The front of a driverless truck needs a removable cover over its electrics. Datum: the cover's foot on the centre line, in the plane of the body's front; x across, z up, depth forward.

- It lies in front of two body flanges, x = 278 to 321 each side, up to z = 822.
- Above that it laps a plastic hood, whose face is 0.5 behind the plane at z = 823 and 4 behind at 888, then leans back 20° from upright. A foam strip there is squeezed to 5.5.
- Two pegs locate its foot at x = ±120, depth 14. Their 13 mm heads stand on a ledge at z = -2 and rise to z = 6.
- M6 threads in the flanges at x = ±298, z = 803.
- Glued inside afterwards: a tube 18 x 22.6 behind each screw, which takes its pull to the flange; two ribs across; and two hooks that drop through slots in the flanges, with 1.5 to spare below.
- A warning lamp in a 22.3 hole at x = -42, z = 880.
- Parts behind reach a depth of 10. The bumper's front is at 85.
- Knocks, spilled drinks, 5 to 40 °C. 200 a year.

At 200 a year a large shell like this is vacuum-formed: the mould is cheap, and ABS takes knocks. A 4 mm sheet thins to about 3.4. The sides have 3° of draft to leave the mould.

The cover is 640 wide, 918 high and stands 40 forward of the flanges, which clears the parts behind and stays 45 behind the bumper. At the top its rim runs 9 back past their plane, so it is 49 deep in all. A flat front of this size would flap. So only the middle 380 mm is flat and both sides fall away by 7°, with a soft R400 blend, which stiffens it along its height.

The routed rim sits 0.5 off the flanges, and opens to 5 over their top 25. Above them it follows the hood's slope at 5.5, so the foam is squeezed evenly and spills stay outside.

Two 14 mm holes in the foot drop over the pegs, which keep it from shifting. The heads pass through the holes, so the screws carry the weight: under 30 N, which is little for two M6. With the screws out the cover settles 1.5 lower, on its hooks, and is lifted by that much to start them. At each screw a flat 18 mm seat is formed at a depth of 26, square to the screw although the surface slopes there.

CAD program (build123d, mm):

```python
"""Cover. The origin is the brief's datum, but here y is up and z is the depth forward."""

import math
from build123d import *

CLEAR = {3: 3.4, 4: 4.5, 5: 5.5, 6: 6.6, 8: 9, 10: 11}  # clearance holes, ISO 273 medium
SIDES = (-1, 1)
BODY_FRONT = 40
BODY_FOOT, BODY_TOP = 142, 965
DRAFT = 3
COVER_W, COVER_H, COVER_DEEP, COVER_WALL = 640, 918, 40, 3.4
COVER_CORNER, COVER_FOOT_R, COVER_ARCH, COVER_EDGE = 90, 18, 2100, 10
COVER_FLAT, COVER_FALL, COVER_BLEND, COVER_GAP = 215, 7, 400, 0.5
FOAM_GAP = 5.5
COVER_RETURN = 12
COVER_SCREW_X, COVER_SCREW_Z, DIMPLE_D, DIMPLE_Z = 298, 945, 18, 26
PEG_X, PEG_Y, PEG_HOLE = 120, 26, 14  # two pegs locate the cover's foot; the holes clear their heads
ARC_LAMP_X, ARC_LAMP_Z = -42, 1022
HOOD_FRONT = BODY_FRONT + 0.5
FACIA_Y, FACIA_Z, FACIA_LEAN = 44, 1030, 20
PANEL_HOLE = 22.3  # IEC 60947-5-1 mounting hole
UP = (Align.CENTER, Align.CENTER, Align.MIN)


def sin(degrees):
    return math.sin(math.radians(degrees))


def cos(degrees):
    return math.cos(math.radians(degrees))


def tan(degrees):
    return math.tan(math.radians(degrees))


def polar(radius, degrees, centre=(0, 0)):
    return centre[0] + radius * cos(degrees), centre[1] + radius * sin(degrees)


def mirrored(half):
    """A whole outline from its right half."""
    return [*half, *((-x, y) for x, y in reversed(half))]


ARC_LAMP_PLACE = Pos(ARC_LAMP_X, ARC_LAMP_Z - BODY_FOOT, COVER_DEEP)
COVER_SCREWS = [(s * COVER_SCREW_X, COVER_SCREW_Z - BODY_FOOT) for s in SIDES]


def cover_outline(inset):
    with BuildSketch() as outline:
        with Locations((0, inset)):
            Rectangle(COVER_W - 2 * inset, 2 * COVER_H, align=(Align.CENTER, Align.MIN))
        with Locations((0, COVER_H - COVER_ARCH)):
            Circle(COVER_ARCH - inset, mode=Mode.INTERSECT)
        fillet(outline.vertices().sort_by(Axis.Y)[-2:], COVER_CORNER - inset)
        fillet(outline.vertices().sort_by(Axis.Y)[:2], COVER_FOOT_R - inset)
    return outline.sketch


def cover_plan(inset):
    """A flat middle that falls away to both sides."""
    with BuildSketch() as plan:
        knee = (COVER_FLAT - inset * tan(COVER_FALL / 2), COVER_DEEP - inset)
        Polygon(*mirrored([(COVER_W, -100), (COVER_W, knee[1] - (COVER_W - knee[0]) * tan(COVER_FALL)), knee]), align=None)
        fillet(plan.vertices().sort_by(Axis.Y)[-2:], COVER_BLEND - inset)
    return plan.sketch


def cover_form(inset, below=0):
    """The cover as a solid, its skin moved in by inset and its sides carried on below the rim."""
    with BuildPart() as form:
        with BuildSketch(Plane.XY.offset(-below)):
            add(cover_outline(inset / cos(DRAFT) - below * tan(DRAFT)))
        extrude(amount=COVER_DEEP + below + 5, taper=DRAFT)
        with BuildSketch(Plane.XZ):
            add(cover_plan(inset))
        extrude(amount=2 * COVER_H, both=True, mode=Mode.INTERSECT)
        front = [f for f in form.faces() if f.normal_at().Z > 0.9]
        fillet([e for f in front for e in f.edges() if sum(e in g.edges() for g in front) == 1], COVER_EDGE - inset)
        with Locations(*[(x, y, DIMPLE_Z - inset) for x, y in COVER_SCREWS]):  # flat seats for the two screws
            Cone(DIMPLE_D / 2 + inset * tan(15), DIMPLE_D / 2 + inset * tan(15) + 12 * tan(60), 12, align=UP, mode=Mode.SUBTRACT)
    return form.part


def hood_line(out):
    """The hood's front and facia from the side, moved out by so much: (y, z) of the cover at its foot, its knee and above the cover."""
    foot = (BODY_TOP - BODY_FOOT, BODY_FRONT - HOOD_FRONT + out / cos(DRAFT))
    knee = polar(out / cos((FACIA_LEAN - DRAFT) / 2), 90 - (FACIA_LEAN + DRAFT) / 2, (FACIA_Z - BODY_FOOT, BODY_FRONT - FACIA_Y))
    return [foot, knee, polar(50, -FACIA_LEAN, knee)]


COVER_RIM = [(-20, COVER_GAP), (BODY_TOP - BODY_FOOT - 25, COVER_GAP), *hood_line(FOAM_GAP)]

with BuildPart() as cover:
    add(cover_form(0, COVER_RETURN))
    add(cover_form(COVER_WALL, COVER_RETURN + 2), mode=Mode.SUBTRACT)
    with BuildSketch(Plane.YZ) as side:
        Polygon(*COVER_RIM, (COVER_RIM[-1][0], 2 * COVER_DEEP), (COVER_RIM[0][0], 2 * COVER_DEEP), align=None)
        fillet([v for v in side.vertices() if 2 * COVER_GAP < v.Y < COVER_DEEP], 6)
    extrude(amount=COVER_W, both=True, mode=Mode.INTERSECT)
    with Locations(*COVER_SCREWS):
        Cylinder(CLEAR[6] / 2, COVER_DEEP, align=UP, mode=Mode.SUBTRACT)
    with Locations(*[Location((s * PEG_X, 0, BODY_FRONT - PEG_Y), (90, 0, 0)) for s in SIDES]):
        Cylinder(PEG_HOLE / 2, 20, mode=Mode.SUBTRACT)
    with Locations(ARC_LAMP_PLACE):
        Cylinder(PANEL_HOLE / 2, 20, mode=Mode.SUBTRACT)

result = cover.part
```
